- Base of a water-jacketed glass culture vessel. It closes the jacket from below and leads water in and out.
- Datum: centre of the upper face; couplings toward -y.
- Glass: its flange, radius 90 to 103 mm, stands 0.8 mm above the face on a 4 mm O-ring. The clamp presses at radius 99.5 mm. The jacket's water covers the face out to radius 90 mm, 24 mm deep under the vessel's floor, and rises round the vessel in a ring from radius 78 to 90 mm.
- Clamp: six M6 studs on radius 111.5 mm, every 60° from the x axis. Six feet with M6 stems stand under them; the bench is 21 mm below the face.
- Coupling block: meets the base at y = -109, with water ports at x = ±24 and M5 screws at x = ±42, all 7.9 mm down.
- A 6.35 mm overflow tube stands upright in the jacket on the outlet side, x = -24.
- Water at 0.7 bar lifts the glass with 0.07 × π × 99.5² = 2,180 N.
- Lifted by two hands, up to 20 kg; steamed at 121 °C.
- 300 a year.

Water has to enter from the side and rise into a narrow ring, so the passages are drilled inside the plate. That sets its thickness at 15.88 mm: the 6 mm bores run at mid-height under the 2.4 mm seal groove and leave 2.5 mm of steel between. They meet 5 mm holes at radius 84 mm, the middle of that ring.

The plate is machined from 316L, which stands steam and water. It is 240 mm across, with a flat for the coupling block.

- The groove lies at radius 99.5 mm, opposite the clamp, so clamping does not bend the glass.
- The overflow tube stands on a shoulder 4 mm deep, which holds it square for welding.
- Six M6 threads go right through and take a stud from above and a foot from below.
- The underside is only 5.1 mm off the bench. Two finger holds, 70 mm wide and 10 mm deep, make that 15 mm. They end at radius 102 mm, just outside the groove. The 3.48 mm left between them bears 98 × 18 / (70 × 3.48² / 6) = 12 MPa.

The model, in FreeCAD:

```python
"""Rear base."""

import FreeCAD as App
import Part
from FreeCAD import Vector
from math import cos, radians, sin, sqrt, tan

X = Vector(1, 0, 0)
Y = Vector(0, 1, 0)
Z = Vector(0, 0, 1)
NZ = Vector(0, 0, -1)
M5 = (5, 0.8)
M6 = (6, 1)
base_r, flat, base_t = 120, 109, 15.88
studs = (0, 60, 120, 180, 240, 300)
jacket_r, neck_r = 94, 78
GLASS, FLANGE_W = 4, 9
SWELL = 2
RIM = 8.5
WATER_X = 24
RISER_IN = 4
GROOVE_W = 4.763
GROOVE_DEPTH = 2.4
HOLD_R, HOLD_W, HOLD_DEPTH, HOLD_CORNER, HOLD_ANGLES = 102, 70, 10, 9.525, (150, 330)  # finger holds under the rear base
BLOCK_SCREW_X = 42


def polar(r, angle, z=0):
    return Vector(r * cos(radians(angle)), r * sin(radians(angle)), z)


def facing(at, way):
    """The place whose z axis points along way."""
    return App.Placement(at, App.Rotation(X, way.cross(X), way, "ZXY"))


def hole(at, way, d, depth, flat_floor=False):
    """A drilled hole; flat_floor: a flat floor instead of a drill point."""
    r = d / 2
    drill = Part.makeCylinder(r, depth)
    if not flat_floor:
        drill = drill.fuse(Part.makeCone(r, 0, r / tan(radians(59)), Vector(0, 0, depth)))
    drill.Placement = facing(at, way)
    return drill


def tapped(at, way, thread, length, depth):
    major = hole(at, way, thread[0], length, flat_floor=True)
    return hole(at, way, round(thread[0] - thread[1], 1), depth).fuse(major)


stud_r = base_r - RIM
base_seal = jacket_r + (SWELL + FLANGE_W) / 2  # lies opposite the clamp's pressure, so that clamping does not bend the glass
water_y = -sqrt(((neck_r + jacket_r - GLASS) / 2) ** 2 - WATER_X ** 2)


def base_holes():
    holes = [tapped(polar(stud_r, a), NZ, M6, base_t + 2, base_t + 4) for a in studs]
    holes.append(hole(Vector(-WATER_X, water_y, 0), NZ, 6.4, RISER_IN, flat_floor=True))  # the riser stands square on a shoulder
    for s in (-1, 1):
        holes.append(hole(Vector(s * WATER_X, water_y, 0), NZ, 5, 10))
    for s in (-1, 1):
        holes.append(hole(Vector(s * WATER_X, -flat, -base_t / 2), Y, 6, flat + water_y + 1))
        holes.append(tapped(Vector(s * BLOCK_SCREW_X, -flat, -base_t / 2), Y, M5, 9, 12))
    return holes


def flatted_disc(thickness):
    half = sqrt(base_r ** 2 - flat ** 2)
    left, right = Vector(-half, -flat, 0), Vector(half, -flat, 0)
    arc = Part.Arc(right, Vector(0, base_r, 0), left).toShape()
    chord = Part.LineSegment(left, right).toShape()
    return Part.Face(Part.Wire([arc, chord])).extrude(NZ * thickness)


def groove(r, depth):
    base = Vector(0, 0, -depth)
    return Part.makeCylinder(r + GROOVE_W / 2, depth, base).cut(Part.makeCylinder(r - GROOVE_W / 2, depth, base))


def finger_hold(angle):
    length = 2 * (base_r + HOLD_CORNER - HOLD_R)
    hold = Part.makeBox(length, HOLD_W, HOLD_DEPTH, Vector(HOLD_R, -HOLD_W / 2, -base_t))
    upright = [e for e in hold.Edges if e.BoundBox.ZLength > HOLD_DEPTH / 2]
    return hold.makeFillet(HOLD_CORNER, upright).rotated(Vector(0, 0, 0), Z, angle)


plate = flatted_disc(base_t)
plate = plate.cut(groove(base_seal, GROOVE_DEPTH))
plate = plate.cut([finger_hold(a) for a in HOLD_ANGLES])
plate = plate.cut(base_holes())

result = plate
Part.show(result)
```
